- Seat for the door gasket at the mouth of a vacuum drying chamber.
- Chamber wall: 300 x 275 mm inside, 25 mm corners, 2.5 mm thick. The seat stands on its front edge.
- Gasket: silicone, about 1 MPa under vacuum. A tongue lies in the seat's bore, and a hook grips a 4 mm thick outer edge, reaching 4.5 mm in behind it. It is peeled off by hand for cleaning.
- The air presses the door's glass on the gasket with 0.101 MPa x 333 x 308 mm = 10.4 kN.
- The chamber is slid into its cabinet from behind, so this part must pass an opening of 323 x 298 mm with 36.5 mm corners.
- It sees up to 250 °C, solvent vapour and alcohol, and must not leak at 1.33 mbar.
- One per oven, 1,000 ovens a year.

A leak-tight seat should be flat and have no joint across it, so the rim is a single frame, laser cut from 4 mm stainless 304. It is clamped to a flat plate while it is welded to the chamber, then passivated. Nothing is painted, so vapour and alcohol have no coating to attack.

The bore matches the chamber, 300 x 275 mm with 25 mm corners, so no step collects dirt. The face is 10 mm wide, and 9.4 mm of it is flat between the broken edges. Over a mean length of 1,138 mm the gasket then carries 10,400 / (1,138 x 9.4) = 0.97 MPa.

Behind the face, 7.5 mm stands out beyond the wall: 4.5 mm for the gasket's hook and 3 mm for the weld. An 8 mm face would leave the weld only 1 mm. Bending of this overhang is slight: 0.97 x 7.5² / 2 over 4² / 6 is about 10 MPa.

Outside, 320 x 295 mm passes the cabinet's opening with 1.5 mm all round.

Edges left as cut could nick the silicone and the fingers that peel it off. Before welding, both outer edges and the front edge of the bore are therefore deburred and broken by 0.3 mm. The bore's back edge stays square, to meet the chamber's wall flush.

The part in CadQuery (millimetres):

```python
"""Rim. The flat seat of the door gasket."""

import cadquery as cq

ROOM_W = 300
ROOM_H = 275
ROOM_R = 25
PLATE_T = 4
RIM_W = 10
EDGE_BREAK = 0.3  # on the edges that the gasket and fingers touch


def round_room(by):
    """Width, height and corner radius of an outline that stands off the chamber's inside."""
    return ROOM_W + 2 * by, ROOM_H + 2 * by, ROOM_R + by


def block(by, length):
    """Solid block with the rounded outline of the chamber."""
    width, height, radius = round_room(by)
    return cq.Workplane("XY").rect(width, height).extrude(length).edges("|Z").fillet(radius)


inner = 0
outer = RIM_W
length = PLATE_T

# The gasket's face is at the top. The bore's lower edge stays square, to meet the chamber's wall.
frame = block(outer, length).faces("<Z").edges().chamfer(EDGE_BREAK).cut(block(inner, length))
result = frame.faces(">Z").edges().chamfer(EDGE_BREAK)
```
